- A 10 inch (254 mm) propeller for a load-carrying quadcopter, turning clockwise seen from above. Two per aircraft, 4,000 a year. The other two propellers are its mirror image and fit the same shafts.
- Sits on a flat 14 mm seat with a 5 mm shaft through it. The M5 thread starts 8 mm above the seat and ends at 16.5 mm.
- Held by a nut 5.8 mm high with an 11 mm flange.
- The arm lies 31 mm below the seat. The next propeller's axis is 274 mm away.
- Thrust: 14.6 N in a loaded hover, 42 N as the strength case. Torque up to 0.62 N m.
- Speed: about 15,000 rpm at full load.
- Crews replace it often, so it should be cheap, and it must run without shaking.

Cheap replacements at 4,000 a year justify a mould. Glass-filled nylon, PA6-GF30, gives stiff blades that still bend a little before they break.

Three blades spread the thrust within the fixed diameter. They are about 23.5 mm wide at most and thin from about 3 mm at the hub to 1.1 mm at the tip, which keeps mass near the axis. Their pitch is about 115 mm at mid-span. Edges are 0.7 mm thick so that the mould fills. Each blade pulls on the hub with about 600 N at 15,000 rpm, and glass-filled nylon can start to crack from a sharp corner there. So the mould drawing asks for a 0.5 mm radius all round the blade roots, which the model leaves sharp. The hub's outer rounds are 0.5 mm, which leaves about 0.6 mm of its wall above the blades for that radius; rounds of 0.8 mm would leave only 0.3 mm.

The hub is 19 mm across and 10 mm high, which leaves the nut its full thread. The mould parts at its middle plane between the blades, and at the blades along their edges, which meet the hub about 2.9 mm above and below that plane. A taper from the middle plane would leave undercuts of about 0.04 mm, under the leading edges and over the trailing ones. So the hub's wall is straight for 3 mm each way and tapers 1 degree only beyond. The straight part still comes out of the mould, because the nylon shrinks about 0.03 mm away from it as it cools. Six pockets from below core out the thick hub, so it cools more evenly. The 5.05 mm bore centres the propeller closely, which helps it run smoothly. That alone doesn't stop it shaking: a blade 1% heavier than the others pulls about 6 N harder at 15,000 rpm. So each propeller is balanced on a mandrel to 0.2 g mm, by sanding the back of its heavy blade.

Without a mark, nothing on the propeller would show which way it turns. On the wrong motor it would push down and tip the aircraft over at take-off. So "CW" stands on top of the hub in letters 2 mm high, raised 0.3 mm, about 0.7 mm outside the nut's flange. The designer of the mirror-image propeller is asked for "CCW" in letters of the same height.

The model, in CadQuery:

```python
"""Propeller CW. z points up from the hub's middle plane, which lies 5 mm above the seat."""

import math
import cadquery as cq

EDGE = 0.3  # lead-in of the bore
BLADES, HUB_D, HUB_H, HUB_BORE, HUB_ROUND, DRAFT = 3, 19, 10, 5.05, 0.5, 1
HUB_STRAIGHT = 3  # the wall has no draft up and down to the blades' edges, where the mould parts
MARK_Y, MARK_T = 7.2, 0.3  # middle of the letters, and how far they stand out
HUB_POCKETS, HUB_POCKET_D, HUB_POCKET_PCD, HUB_POCKET_DEPTH = 6, 3.4, 12, 7.5
BLADE_LAND, BLADE_CAMBER = 0.7, 0.035
BLADE = [  # radius; leading edge across and up; trailing edge across and up; thickness, measured upright
    (5, 6, 2.6, -6, -2.6, 3.4),
    (13, 8.2, 3.6, -8.3, -3.6, 3.1),
    (22, 10, 4.2, -10.1, -4.3, 2.7),
    (33, 11.1, 4.3, -10.8, -4.4, 2.4),
    (46, 11.4, 3.9, -10.6, -4, 2.2),
    (60, 11, 3.2, -9.8, -3.1, 2),
    (75, 10, 2.6, -8.6, -2, 1.8),
    (90, 8.8, 2.1, -7.3, -1, 1.6),
    (104, 7.5, 1.9, -6.1, -0.1, 1.4),
    (114, 6.5, 1.8, -5.2, 0.4, 1.3),
    (120, 5.8, 1.8, -4.7, 0.6, 1.2),
    (123.5, 4.8, 1.7, -4.4, 0.7, 1.15),
    (125.7, 3, 1.5, -4.2, 0.8, 1.1),
    (127, 0.4, 1.2, -4.1, 0.8, 1.1),
]


def blade_line(row, hand, skin):
    """Points from leading to trailing edge: skin 1 on the back, -1 on the face, 0 on the mean line."""
    r, lead, lead_z, trail, trail_z, thick = row
    points = []
    for u in (0, 0.05, 0.16, 0.33, 0.55, 0.78, 1):
        mean = lead_z + (trail_z - lead_z) * u + BLADE_CAMBER * (lead - trail) * 4 * u * (1 - u)
        depth = BLADE_LAND + (thick - BLADE_LAND) * 2.6 * math.sqrt(u) * (1 - u)
        points.append(cq.Vector(r, hand * (lead + (trail - lead) * u), mean + skin * depth / 2))
    return points


def blade_curve(points):
    return cq.Edge.makeSpline(points, parameters=[0, 0.07, 0.18, 0.35, 0.56, 0.78, 1])


def blade_section(row, hand):
    back, face = blade_line(row, hand, 1), blade_line(row, hand, -1)
    return cq.Wire.assembleEdges([
        blade_curve(back),
        cq.Edge.makeLine(back[-1], face[-1]),
        blade_curve(face),
        cq.Edge.makeLine(face[0], back[0]),
    ])


hand = -1

half, lean = HUB_H / 2, math.tan(math.radians(DRAFT))
rim = HUB_D / 2 - (half - HUB_STRAIGHT) * lean
blade = cq.Workplane(obj=cq.Solid.makeLoft([blade_section(row, hand) for row in BLADE]))

prop = (
    cq.Workplane("XZ")
    .polyline([(0, -half), (rim, -half), (HUB_D / 2, -HUB_STRAIGHT), (HUB_D / 2, HUB_STRAIGHT), (rim, half), (0, half)])
    .close()
    .revolve(360, (0, 0, 0), (0, 1, 0))
    .faces("|Z").edges().fillet(HUB_ROUND)
    .faces("<Z").workplane().hole(HUB_BORE)
    .faces("<Z").edges(cq.selectors.RadiusNthSelector(0)).chamfer(EDGE)
)
for i in range(BLADES):
    # sharp at the roots here; the mould drawing asks for a 0.5 mm radius all round them
    prop = prop.union(blade.rotate((0, 0, 0), (0, 0, 1), i * 360 / BLADES))

pocket = cq.Solid.makeCone(HUB_POCKET_D / 2, HUB_POCKET_D / 2 - HUB_POCKET_DEPTH * lean, HUB_POCKET_DEPTH)
prop = prop.cut(
    cq.Workplane("XY", origin=(0, 0, -half))
    .polarArray(HUB_POCKET_PCD / 2, 180 / HUB_POCKETS, 360, HUB_POCKETS)
    .eachpoint(lambda loc: pocket.moved(loc), True)
)

letters = (  # the letters CW, outside the nut's flange
    cq.Sketch()
    .push([(-1.45, MARK_Y)])
    .circle(1)
    .circle(0.6, mode="s")
    .reset()
    .push([(-0.65, MARK_Y)])
    .rect(1, 0.9, mode="s")
    .reset()
    .push([(1.15, MARK_Y)])
    .polygon([(-1.3, 1), (-0.75, -1), (-0.32, -1), (0, 0.2), (0.32, -1), (0.75, -1), (1.3, 1),
              (0.85, 1), (0.53, -0.2), (0.2, 1), (-0.2, 1), (-0.53, -0.2), (-0.85, 1), (-1.3, 1)])
    .reset()
)
prop = prop.union(cq.Workplane("XY", origin=(0, 0, half)).placeSketch(letters).extrude(MARK_T))

result = prop
```
